- Carries the aluminium rotor of a vacuum pump at 30,000 rpm and drives it from a motor below. 400 a year.
- Heights count from the base's underside.
- Two ball bearings, 17 mm bore, inner rings at 52 to 62 and 131 to 141 mm, with a 17.03 mm bore tube between.
- Motor armature: 16 mm bore, 9 to 52 mm, a tight seat. Lock nut M15 × 1, 1 to 9 mm. It clamps armature, rings and tube.
- Bearing retainer: 23 mm bore, up to 164 mm, fitted before the bearings. Its four M4 screws, on 58 mm, are tightened from above afterwards.
- Rotor: seat at 226 mm, spigot 36.03 × 7 mm, eight M5 screws on 54 mm reaching 9 mm down. Its 76 mm bell surrounds the shaft.
- Torque 0.2 Nm; rotating weight 72 N in any position; warms by 80 K.
- Backing vacuum below must not leak to the inlet through screw holes.

The torque hardly loads it: 0.2 Nm gives 16 × 200 / (π × 16³) = 0.25 MPa at the armature seat. Fits, stiffness and assembly decide the shape. I turn it from 42CrMo4, harden it to 34 HRC, which still suits threads, and grind the seats.

- **Steps:** diameters grow upward, 15, 16, 17 and 22 mm, so bearings, tube and armature go on from below against one shoulder at 141 mm.
- **Waist:** 16.6 mm between the bearing seats, so the upper ring passes freely. The seat ends centre the tube.
- **Neck:** 30 mm, for stiffness. It starts widening at 166 mm, 2 mm above the retainer.
- **Head:** 68 mm across, 18 mm thick, with a 36 mm recess. The aluminium spigot lies inside the steel, so 80 K tightens it by 36 × 11 × 10⁻⁶ × 80 = 0.03 mm.
- **Holes:** the M5 threads are blind, against leakage. Four 4.5 mm holes let a key reach the retainer screws. Two 2 mm holes vent the recess.

The model, in CadQuery:

```python
"""Shaft."""

import math
import cadquery as cq


def top(z):
    return cq.Workplane("XY", origin=(0, 0, z))


def undercut(r, deep, z0, z1):
    """A stretch of a profile that stands back from r, between two gentle slopes."""
    return [(r, z0), (r + deep, z0 + 2), (r + deep, z1 - 2), (r, z1)]


EDGE = 0.5
FLOOR_T, SUPPLY_H, COOLER_H, BASE_H, HOUSING_H = 5, 53, 66, 100, 176
Z_COOLER = FLOOR_T + SUPPLY_H
Z_BASE = Z_COOLER + COOLER_H
Z_HOUSING = Z_BASE + BASE_H
Z_INLET = Z_HOUSING + HOUSING_H
Z_ROTOR = Z_INLET - 18
WEB_T = 32
PILOT_R, PILOT_H = 18, 7  # the rotor's spigot lies inside the shaft's steel head, so that speed and heat tighten it
BEARING_IN_R = 8.5
BEARING_W = 10
LOWER_BEARING, UPPER_BEARING, ABUT_R = 52, 131, 11
COLUMN_TOP = 159
RETAINER_T = 5
ARMATURE_IN_R = 8
ARMATURE_Z = 9
NUT_D = 15
SHAFT_END, SHAFT_NECK_R, SHAFT_FLANGE_R, SHAFT_FLANGE_T = -2, 15, 34, 18
ARMATURE_FIT_R = ARMATURE_IN_R + 0.012
BEARING_FIT_R = BEARING_IN_R + 0.001  # js4: the rings slide on at 80 C, and the nut clamps them
SHAFT_SEAT = Z_ROTOR - WEB_T - Z_BASE
ABUT_Z, NECK_Z = UPPER_BEARING + BEARING_W, COLUMN_TOP + RETAINER_T + 2
SHAFT_WAIST = undercut(BEARING_FIT_R, -0.2, LOWER_BEARING + BEARING_W + 4, UPPER_BEARING - 4)  # the ends of the seats centre the distance tube
THREAD_RELIEF = [(NUT_D / 2, ARMATURE_Z + 1), (NUT_D / 2 - 0.8, ARMATURE_Z + 1),
                 (NUT_D / 2 - 0.8, ARMATURE_Z + 3), (NUT_D / 2, ARMATURE_Z + 3)]
ABUT_RELIEF = [(BEARING_FIT_R, ABUT_Z - 2), (BEARING_IN_R - 0.3, ABUT_Z - 2), (BEARING_IN_R - 0.3, ABUT_Z)]
SHAFT_OUT = [(NUT_D / 2 - 1, SHAFT_END), (NUT_D / 2, SHAFT_END + 1), *THREAD_RELIEF, (ARMATURE_FIT_R, ARMATURE_Z + 4), (ARMATURE_FIT_R, LOWER_BEARING + 0.5),
             (BEARING_FIT_R, LOWER_BEARING + 1.5), *SHAFT_WAIST, *ABUT_RELIEF, (ABUT_R, ABUT_Z), (ABUT_R, NECK_Z), (SHAFT_NECK_R, NECK_Z + 4),
             (SHAFT_NECK_R, SHAFT_SEAT - SHAFT_FLANGE_T - 4), (SHAFT_NECK_R + 4, SHAFT_SEAT - SHAFT_FLANGE_T), (SHAFT_FLANGE_R, SHAFT_SEAT - SHAFT_FLANGE_T),
             (SHAFT_FLANGE_R, SHAFT_SEAT)]
RECESS_Z = SHAFT_SEAT - PILOT_H - 1
RECESS_RELIEF = [(PILOT_R, RECESS_Z + 0.2), (PILOT_R + 0.3, RECESS_Z + 0.2),
                 (PILOT_R + 0.3, RECESS_Z + 1.7), (PILOT_R, RECESS_Z + 1.7)]
CENTRE_H = 3
CENTRE_R = CENTRE_H * math.tan(math.radians(30))
SHAFT_IN = [(CENTRE_R, SHAFT_END), (0, SHAFT_END + CENTRE_H), (0, RECESS_Z - CENTRE_H), (CENTRE_R, RECESS_Z),
            (PILOT_R, RECESS_Z), *RECESS_RELIEF, (PILOT_R, SHAFT_SEAT - 1), (PILOT_R + EDGE, SHAFT_SEAT)]
THREAD_D, THREAD_DEPTH, PITCH = 5, 11, 0.8

result = (
    cq.Workplane("XZ")
    .polyline(SHAFT_OUT + SHAFT_IN[::-1])
    .close()
    .revolve(360, (0, 0, 0), (0, 1, 0))
    # blind, so that no fore-vacuum reaches the inlet
    .copyWorkplane(top(SHAFT_SEAT))
    .polarArray(27, 0, 360, 8)
    .hole(THREAD_D, THREAD_DEPTH)
    # the stock drill for a tap
    .copyWorkplane(top(SHAFT_SEAT))
    .polarArray(27, 0, 360, 8)
    .hole(THREAD_D - PITCH, THREAD_DEPTH + 3 * PITCH)
    # the key reaches the retainer screws through these
    .copyWorkplane(top(SHAFT_SEAT))
    .polarArray(29, 22.5, 360, 4)
    .hole(4.5, SHAFT_FLANGE_T)
    # they vent the recess
    .copyWorkplane(top(RECESS_Z))
    .polarArray(PILOT_R - 1.5, 0, 360, 2)
    .hole(2, SHAFT_FLANGE_T - PILOT_H + 3)
)
```
